- Tightens on the end of a tie rod and clamps a row of graphite ears and blocks in a plasma furnace boat.
- Rod: M8 × 1.25, of alumina or graphite, growing 7.6e-6/K. Its end stands at least 11.75 mm out from the ear's face, which is the datum.
- Ear: flat graphite with an 8.4 mm hole. The nearest edges are 9 mm from the rod's axis, and the nut must bear inside them.
- The next rod is 20 mm away and carries a nut too. A wrench must fit between them.
- Tightening torque 0.3 N m, which gives about 0.3 / (0.2 × 0.008) = 188 N.
- It is undone and reused when the boat is opened for repair.
- Yearly need: 7,200.
- Surroundings: 480 °C at 2 mbar in silane, ammonia and plasma, and hydrofluoric acid when cleaned. Metal, glue and lubricant are forbidden.

With metal ruled out, the nut is graphite: it bears the heat and the acid, can be tapped, and is ordered to grow as the rods do.

Slugs are sawn from 16 mm round bar, as graphite is not stocked in hexagons, and the six wrench flats are milled. They are then faced, chamfered, drilled and tapped.

The nut is 10 mm high. That gives more than one diameter of thread and still lets the rod come at least 1.75 mm through. Spread over that height, 188 N / (π × 8 × 10 / 2) is 1.5 MPa of shear in the thread.

It measures 13 mm across flats and 15 mm across corners. The corners stay within the 9 mm to the ear's edge, and two neighbouring nuts are 5 mm apart at the closest, which leaves room for a thin wrench.

The corners are chamfered at 30 degrees on both ends. The thread has a small countersink on the ear's side, where the rod enters. The ring left there, 8.6 to 12 mm across, presses on the ear with 188 N / 55 mm² = 3.4 MPa.

The model, in CadQuery:

```python
"""End nut."""

from math import cos, radians, tan
import cadquery as cq

END_D = 8
NUT_AF, NUT_H, NUT_BAR, NUT_CHAMFER = 13, 10, 16, 30
DOME_D = 12
NUT_SINK = 0.3
NUT_DROP = (NUT_BAR - DOME_D) / 2 * tan(radians(NUT_CHAMFER))
NUT_BLANK = [(DOME_D / 2, 0), (NUT_BAR / 2, NUT_DROP), (NUT_BAR / 2, NUT_H - NUT_DROP), (DOME_D / 2, NUT_H)]


def hexagon():
    """A nut's body on z = 0, its corners chamfered on both sides."""
    blank = (
        cq.Workplane("XZ")
        .polyline([(0, 0), *NUT_BLANK, (0, NUT_H)])
        .close()
        .revolve(360, (0, 0, 0), (0, 1, 0))
    )
    prism = cq.Workplane("XY").polygon(6, NUT_AF / cos(radians(30))).extrude(NUT_H)
    return prism.intersect(blank)


d = END_D

result = hexagon().faces("<Z").workplane().cskHole(d, d + 2 * NUT_SINK, 90)
```
